We need a weather cover for the top of a drone's hull, 60 a year, for desert sun and 50 °C air. Datum: hull middle, x toward the tail, heights from the belly.

Under it:
- circuit board and leads, x -234 to -150, 60 mm each side, 115 high;
- satellite receiver, 60 mm across at x = 45, 144 high.

It must clear:
- a 40 mm tube leaving each side diagonally, crossing the skirt between x = -263 and -207, its top 47 high;
- fuel tanks, x ±124, from 38 to 165 mm off centre, 97 high, their edges rounded to 12 mm;
- their 38 mm filler caps at x = 56, 131.5 mm off centre, which stay reachable from above.

Stay between x = -325 and 180. It is held at three post ends with M3 threads: x = -157, 157.5 mm off centre each side, 27 high; and x = 108 on the centre line, 145 high. The receiver must see the sky through it.

ASA stands up to sun and lets the satellite signal through. At 60 a year I vacuum-form it over one raised tool, from which 3° of draft on the sides releases it.

The trimmed shell is about 464 mm long and 1.4 mm thick. It is 326 mm wide and 174 mm high just behind the board, then narrows to about 190 mm beside the filler caps, which leaves nearly 20 mm to each cap. Over the receiver about 6 mm remains.

The edge is trimmed from the side. A notch from x = -272 to -196, 51 mm high, clears each tube. From x = -128 to the tail the edge rises to 101 mm, 4 mm above the tanks. Notch corners have radii of 12 mm, and 16 mm at the tank step, so that no crack starts there. The 16 mm corner is concentric with the tanks' rounded front ends, which keeps 4 mm all round the tank's edge. A 24 mm corner would come within 0.7 mm of them and chafe them.

Three 7 mm holes take rubber grommets at the posts, which keep screws from bearing on thin plastic.

CAD program (build123d, mm):

```python
"""Cover."""

import functools
import math
from bisect import bisect
from itertools import accumulate
from build123d import *

ARM_Z = 520  # arm axes over the floor
PLATE_T, HULL_GAP = 2, 50
FLOOR_Z, DECK_Z = ARM_Z - HULL_GAP / 2, ARM_Z + HULL_GAP / 2 + PLATE_T  # upper faces of the two plates
BELLY_Z = FLOOR_Z - PLATE_T
SIDE_WALL_X = 157
SIDE_WALL_Y = 141
COVER_ROWS = [(-302, 112, 92, 3.6), (-255, 131, 122, 3.6), (-222, 152, 144, 3.4), (-186, 162, 158, 3.2), (-140, 163, 172, 3), (-105, 146, 174, 3), (-60, 116, 163, 3.6), (-10, 103, 155, 4.4), (70, 101, 151, 5), (118, 99, 148, 5), (172, 96, 143, 5)]
COVER_WALL, COVER_DRAFT, COVER_DOME = 1.4, 3, 34
STUB_NOTCH, TANK_NOTCH = (-272, -196, 51), (-128, 101)  # from x, to x, height; from x, height
COVER_CORNER, TANK_CORNER = 12, 16  # the second is concentric with the tanks' rounded edges, 4 away
SKIRT_X, TAIL_X, GROMMET_HOLE = -SIDE_WALL_X, 108, 7
SKIRT_POST_L, TAIL_POST_L = 15.5, 91.2
PZ = (0, 0, 1)
ADD = Mode.ADD
CUT = Mode.SUBTRACT
ON_END = (Align.CENTER, Align.CENTER, Align.MIN)


def sketch_of(outline):
    with BuildSketch() as sketch:
        Polygon(*[p[:2] for p in outline], align=None)
        for p in outline:
            if len(p) > 2 and p[2]:
                fillet(sketch.vertices().sort_by_distance((p[0], p[1], 0))[0], p[2])
    return sketch.sketch


def pad(shape, start, end, plane=Plane.XY, mode=ADD):
    """Extrudes an outline or sketch between two heights over the plane."""
    sketch = sketch_of(shape) if isinstance(shape, list) else shape
    extrude(plane.offset(start) * sketch, end - start, dir=plane.z_dir, mode=mode)


def rounds(points, way, d, length, mode=ADD):
    with Locations(*[Plane(p, z_dir=way).location for p in points]):
        Cylinder(d / 2, length, align=ON_END, mode=mode)


def holes(points, way, d, depth):
    rounds(points, way, d, depth, CUT)


def arch(x, half, top, n, foot, slope):
    """The section across X that stands on z = foot and leans in by slope. n: 2 an ellipse, 6 nearly square."""
    high = top - foot
    lean = min(slope * high, 0.6 * half)
    turns = [k * math.pi / 400 for k in range(401)]
    rise = [abs(math.sin(t)) ** (2 / n) if 0 < k < 400 else 0 for k, t in enumerate(turns)]
    fine = [Vector(x, (half - lean * r) * math.copysign(abs(math.cos(t)) ** (2 / n), math.cos(t)), foot + high * r) for t, r in zip(turns, rise)]
    run = [0, *accumulate((b - a).length for a, b in zip(fine, fine[1:]))]
    spots = [(bisect(run, s := run[-1] * k / 16) - 1, s) for k in range(1, 16)]
    points = [fine[0], *(fine[i] + (fine[i + 1] - fine[i]) * ((s - run[i]) / (run[i + 1] - run[i])) for i, s in spots), fine[-1]]
    ways = [Vector(0, -lean, way * high).normalized() * (run[-1] / 16) for way in (1, -1)]
    return Wire([Edge.make_spline(points, ways, parameters=list(range(17)), scale=False), Edge.make_line(fine[-1], fine[0])])


def domed(row, depth):
    x, half, top, n = row
    return [(x + depth * (1 - math.sqrt(1 - f * f)), half * f, top * f, n) for f in (0.12, 0.2, 0.3, 0.4, 0.5, 0.6, 0.7, 0.8, 0.87, 0.93, 0.97)]


def even(rows, count=44):
    """Rows at even steps, on curves that pass through the given ones and never overshoot them."""
    steps = [math.hypot(b[0] - a[0], max(abs(b[1] - a[1]), abs(b[2] - a[2]))) for a, b in zip(rows, rows[1:])]
    rates = [[(v - u) / h for u, v in zip(a, b)] for a, b, h in zip(rows, rows[1:], steps)]
    slopes = [rates[0], *([2 * p * q / (p + q) if p * q > 0 else 0 for p, q in zip(a, b)] for a, b in zip(rates, rates[1:])), rates[-1]]
    out = []
    for i in range(count):
        s, k = i * sum(steps) / (count - 1), 0
        while k < len(steps) - 1 and s > steps[k]:
            s, k = s - steps[k], k + 1
        t, h = s / steps[k], steps[k]
        out.append([(1 + 2 * t) * (1 - t) ** 2 * a + t * (1 - t) ** 2 * h * p + t * t * (3 - 2 * t) * b + t * t * (t - 1) * h * q for a, b, p, q in zip(rows[k], rows[k + 1], slopes[k], slopes[k + 1])])
    return out


@functools.cache
def cover_body(wall=0.0, foot=0.0):
    """The cover as a solid, or with wall the room inside it."""
    rows = even(domed(COVER_ROWS[0], COVER_DOME) + COVER_ROWS[1:-1] + domed(COVER_ROWS[-1], -COVER_DOME)[::-1])
    sections = []
    for k, (x, half, top, n) in enumerate(rows):
        a, b = rows[max(k - 1, 0)], rows[min(k + 1, len(rows) - 1)]
        dx, dy, dz = (v - u for u, v in zip(a[:3], b[:3]))
        shift = wall * (dy + dz) / math.hypot(2 * dx, dy + dz)
        half, top = (size - (wall - shift * d / math.hypot(dx, d)) * math.hypot(dx, d) / max(dx, 0.25 * abs(d)) for size, d in ((half, dy), (top, dz)))
        sections.append(arch(x + shift, half, top, n, foot, math.tan(math.radians(COVER_DRAFT))))
    return Solid.make_loft(sections)


def cover_notches():
    """What is trimmed off the formed shell, seen from the side."""
    (x0, x1, high), (x2, tank) = STUB_NOTCH, TANK_NOTCH
    r, tail, under = COVER_CORNER, COVER_ROWS[-1][0] + 200, -250
    return [(x0 - 200, under), (x0 - 200, 0.5), (x0, 0.5, r), (x0, high, r), (x1, high, r), (x1, 0.5, r), (x2, 0.5, r), (x2, tank, TANK_CORNER), (tail, tank), (tail, under)]


COVER_HOLES = [((SKIRT_X, s * (SIDE_WALL_Y + PLATE_T / 2 + SKIRT_POST_L), ARM_Z - BELLY_Z), (0, s, 0)) for s in (1, -1)]
COVER_HOLES += [((TAIL_X, 0, DECK_Z + TAIL_POST_L - BELLY_Z), PZ)]

with BuildPart() as piece:
    add(cover_body())
    add(cover_body(COVER_WALL, -1), mode=CUT)
    pad(cover_notches(), -200, 200, Plane.XZ, CUT)
    for point, way in COVER_HOLES:
        holes([Vector(point) - Vector(way) * 10], way, GROMMET_HOLE, 30)

result = piece.part
```
